A 10 mm piezo disc sends 2 MHz pulses and must stop ringing after a few cycles. Design the piece behind it that damps it and passes on the spring's 29 N.

Heights are from the disc's back face. The spring, 14 mm outside and of 1.2 mm wire, seats 2 mm above it. The floor around the disc lies 0.5 mm below and has two holes, 2.4 mm at the mouth and 3.5 mm deep, 7.2 mm either side of the axis. The disc's front is 1 mm below its back and drops into a shallow recess in that floor. Two leads rise from the disc 3.2 mm off centre. A retainer with a 17.8 mm bore is screwed down around everything and drags on the spring, but the disc must not turn with it. The space is later filled with gel. 4,000 a year.

Damping calls for a dense, lossy solid without bubbles, since a bubble would reflect the pulse. Filled epoxy, degassed and gelled under pressure, gives that, and the mould forms every feature in one pour. The piece is then bonded to the disc.

The body is 17 mm across, 0.4 mm clear of the retainer all round. Its rim is 2 mm thick, where the spring seats. An 11.2 mm spigot centres the spring's 11.6 mm inside and brings the middle to 4 mm.

Two pegs, 2.2 mm at the root and 2.5 mm long, enter the floor's holes and take the retainer's drag. They reach 1.5 mm past the disc's front, so they find their holes before the disc meets its recess. The rim stays 0.5 mm above the floor, so the whole spring force goes through the disc.

The leads pass a 3 mm hole. It would leave a sliver of under 1 mm at the spigot's side, so a slot opens it there.

The model, in build123d:

```python
"""Backing. Damps the disc's ringing and seats the spring; two pegs centre it and keep it from turning, and the leads pass through."""

from build123d import *

UP, DOWN = (Align.CENTER, Align.CENTER, Align.MIN), (Align.CENTER, Align.CENTER, Align.MAX)
BACKING_D, BACKING_RIM, BACKING_T, LEAD_Z, LEAD_HOLE = 17, 2, 4, 3.2, 3
PEG_D = 2.2
PEG_L = 2.5
PEG_R = 7.2
SPRING_D = 14
SPRING_WIRE = 1.2


def turned(points, axis=Axis.Z, mode=Mode.ADD):
    """Revolves an outline of (radius, place along the axis) into the part that is being built."""
    with BuildSketch(Plane.XZ if axis == Axis.Z else Plane.XY) as outline:
        Polygon(*points, align=None)
    revolve(outline.sketch, axis, mode=mode)


spigot = SPRING_D / 2 - SPRING_WIRE - 0.2
with BuildPart() as backing:
    turned([(0, 0), (BACKING_D / 2, 0), (BACKING_D / 2 - 0.1, BACKING_RIM), (spigot, BACKING_RIM),
            (spigot - 0.1, BACKING_T), (0, BACKING_T)])
    with PolarLocations(PEG_R, 2, 90):
        Cone(PEG_D / 2 - 0.1, PEG_D / 2, PEG_L, align=DOWN)
    with Locations((0, LEAD_Z)):
        Hole(LEAD_HOLE / 2)
    with Locations((0, spigot, BACKING_RIM)):
        Box(LEAD_HOLE, 2 * (spigot - LEAD_Z), BACKING_T, align=UP, mode=Mode.SUBTRACT)

result = backing.part
```
